We need an upright for the rear left corner of a small rover's open frame. The frame is two flat rectangles of 20 x 20 mm slotted rail, one above the other, with 83 mm between their facing sides. Toward the rear nothing else joins them, and the lower one carries the battery there.

Take the top of the lower rail as datum. A 20 mm corner bracket sits at each end on the upright's forward face. Their M5 screws enter that face on its centre line, 11 mm and 72 mm above the datum, and pass through 3 mm of bracket. If someone lifts the rover by its rear top rail, up to 80 N runs along the upright. It is used indoors, in dry dust, and is in plain view. Five a year.

This is a strut with a thread wanted near each end. Slotted 20 x 20 aluminium profile, as in the rails, gives both: a slot nut takes each bracket's M5 screw anywhere along the face, so the piece needs no drilling or tapping. I saw it to 83 mm, square, and deburr it.

The length is the one size that matters, because the ends butt against the rails and set the gap at this corner. Strength doesn't decide anything: the section has about 180 mm² of metal, so 80 N gives less than 0.5 MPa. The 20 mm width lines up with the rails on every side. The anodised surface stands up to dust and handling without paint.

The part in CadQuery (millimetres):

```python
"""Post. It runs along z; z = 0 is the middle of its length, 41.5 mm above the top of the lower rail."""

import cadquery as cq

RAIL = 20
FRAME_H = 123
SLOT, SLOT_LIP, SLOT_ROOM, SLOT_DEPTH, SLOT_FLOOR, RAIL_BORE, RAIL_R = 6.2, 1.8, 11, 6.1, 5.6, 4.2, 1.5
RAIL_Z = (FRAME_H - RAIL) / 2
IN_Z = RAIL_Z - RAIL / 2


def rail_outline():
    """The 20 x 20 slot 6 profile, as (x, y) corners."""
    a, flank = RAIL / 2, SLOT_DEPTH - (SLOT_ROOM - SLOT_FLOOR) / 2
    half = [(a - SLOT_DEPTH, SLOT_FLOOR / 2), (a - flank, SLOT_ROOM / 2), (a - SLOT_LIP, SLOT_ROOM / 2), (a - SLOT_LIP, SLOT / 2), (a, SLOT / 2)]
    side = [(x, -y) for x, y in reversed(half)] + half + [(a, a)]
    return [p for k in range(4) for p in ((x * c - y * s, x * s + y * c) for c, s in [((1, 0), (0, 1), (-1, 0), (0, -1))[k]] for x, y in side)]


def rail(length):
    return (
        cq.Workplane("XY")
        .polyline(rail_outline())
        .close()
        .extrude(length / 2, both=True)
        .edges("|Z")
        .filter(lambda e: min(abs(e.Center().x), abs(e.Center().y)) > RAIL / 2 - 0.1)
        .fillet(RAIL_R)
        .faces(">Z")
        .workplane(origin=(0, 0, 0))
        .hole(RAIL_BORE)
    )


def make_post():
    return rail(2 * IN_Z)


result = make_post()
```
